- Two ears hold the lug of a crane's travel gearmotor between them, through rubber pads, so that the gearbox can't turn with its axle.
- Datum: the axis of the M16 pin that passes ears, pads and lug.
- Pads: Ø50 × 25, one each side of a lug 30 thick. An ear backs each pad, its inner face 40 from the lug's middle.
- Below: a steel base plate, its top 45 under the pin's axis, carries the ear.
- Room: the gearbox's face is 35 from the axis, to one side.
- Load: 300 N m at starting, 270 mm from the axle, is 1.1 kN along the pin. It reverses with each start and stop.
- Needed: 1,200 a year, for dry indoor use.

The pads push along the pin, so each ear is a short cantilever bent across its thickness. That sets the 10 mm. Even if one ear took the whole push, its root would see 1,110 × 45/(56 × 10²/6) = 54 N/mm², low enough for a weld that is loaded both ways. In fact the pin ties the two ears together, and they share it.

An ear 56 wide backs the whole Ø50 pad and ends 7 mm short of the gearbox. It rises 28 mm above the pin, so the pad is covered at the top too. The upper corners are rounded by 16 mm, which still leaves steel behind the pad's rim.

The hole is 17 mm for the M16 pin. That millimetre helps to line up two ears after welding.

It is a flat piece of S355, laser-cut with its hole and ready to weld.

The model, in OpenSCAD:

```openscad
// Torque ear.

$fn = 96;

BEAM_TOP_H = 330;
TORQUE_H = 395;
TORQUE_PLATE_T = 20;
TORQUE_EAR_T = 10;

half_width = 28;
top = 28;
bottom = BEAM_TOP_H + TORQUE_PLATE_T - TORQUE_H;
corner_r = 16;
hole_r = 8.5;
eps = 0.01;

// A plate with square lower corners and rounded upper ones.
module outline() {
    hull() {
        translate([-half_width, bottom])
            square([2 * half_width, top - corner_r - bottom]);
        for (side = [-1, 1])
            translate([side * (half_width - corner_r), top - corner_r])
                circle(r = corner_r);
    }
}

difference() {
    linear_extrude(height = TORQUE_EAR_T)
        outline();
    translate([0, 0, -eps])
        cylinder(r = hole_r, h = TORQUE_EAR_T + 2 * eps);
}
```
